The backbone of a vacuum tool for panels. It hangs from its middle, carries suction pads near its ends, and should also store vacuum in case the air supply fails.

Positions count from its centre, x along it:
- Pads hang from bars 32 mm wide, clamped across it at x = ±385 mm. Their M6 screws pass beside it, 54 mm apart.
- Load: 200 N at each end.
- Seven G1/8 ports at mid-height, each with a 16 mm boss outside. Back: x = -343, -200, -170 and +343 mm. Front: x = -343, +100 and +343 mm.
- Store: with a leak of 0.2 Nl/min, the vacuum may fall by 25 kPa at most in 60 s.
- Brackets are joined to its top, back and underside.
- 80 a year.

A leak of 0.2 Nl in a minute against 25 kPa asks for 0.8 l. A closed hollow section gives that inside the structure, without a separate tank.

Square tube of 40 × 40 × 3 mm, 820 mm long, holds 34 × 34 × 820 mm, about 0.94 l, so the loss is 21 kPa. It passes between the M6 screws, and 9 mm remain beyond the outer bars for the end caps.

Bending at the middle is 200 × 0.385 = 77 N m. With a section modulus of about 4,600 mm³ that is 17 MPa, and the ends sag by about 0.2 mm. Volume, not strength, sets the size.

S235 is chosen because everything else is welded to it. The tube is sawn to length. A 3 mm wall gives a G1/8 thread only three turns, so each port is tapped through its boss and the wall together, after welding.

The model, in CadQuery:

```python
"""Main beam. Capped at both ends, it is the vacuum reservoir."""

import cadquery as cq

G18 = (9.73, 0.907)
SIDES = (-1, 1)
BEAM_W = 40
BEAM_WALL = 3
BEAM_R = 5
BEAM_L = 820
BEAM_PORT_X = 343
BEAM_FEED_X = -200
BEAM_SENSE_X = -170
GAUGE_X = 100


def box_section(w, h, wall, r, length):
    outer = cq.Workplane("XY").box(length, w, h).edges("|X").fillet(r)
    inner = cq.Workplane("XY").box(length, w - 2 * wall, h - 2 * wall).edges("|X").fillet(r - wall)
    return outer.cut(inner)


BEAM_PORTS = [(i * BEAM_PORT_X, j * BEAM_W / 2) for i in SIDES for j in SIDES]
BEAM_PORTS += [(BEAM_FEED_X, BEAM_W / 2), (BEAM_SENSE_X, BEAM_W / 2), (GAUGE_X, -BEAM_W / 2)]

beam = box_section(BEAM_W, BEAM_W, BEAM_WALL, BEAM_R, BEAM_L)
for side in SIDES:
    ports = (
        cq.Workplane("XZ", origin=(0, side * BEAM_W / 2, 0))
        .pushPoints([(x, 0) for x, y in BEAM_PORTS if y * side > 0])
        .circle(G18[0] / 2)
        .extrude(side * (BEAM_WALL + 3))
    )
    beam = beam.cut(ports)

result = beam
```
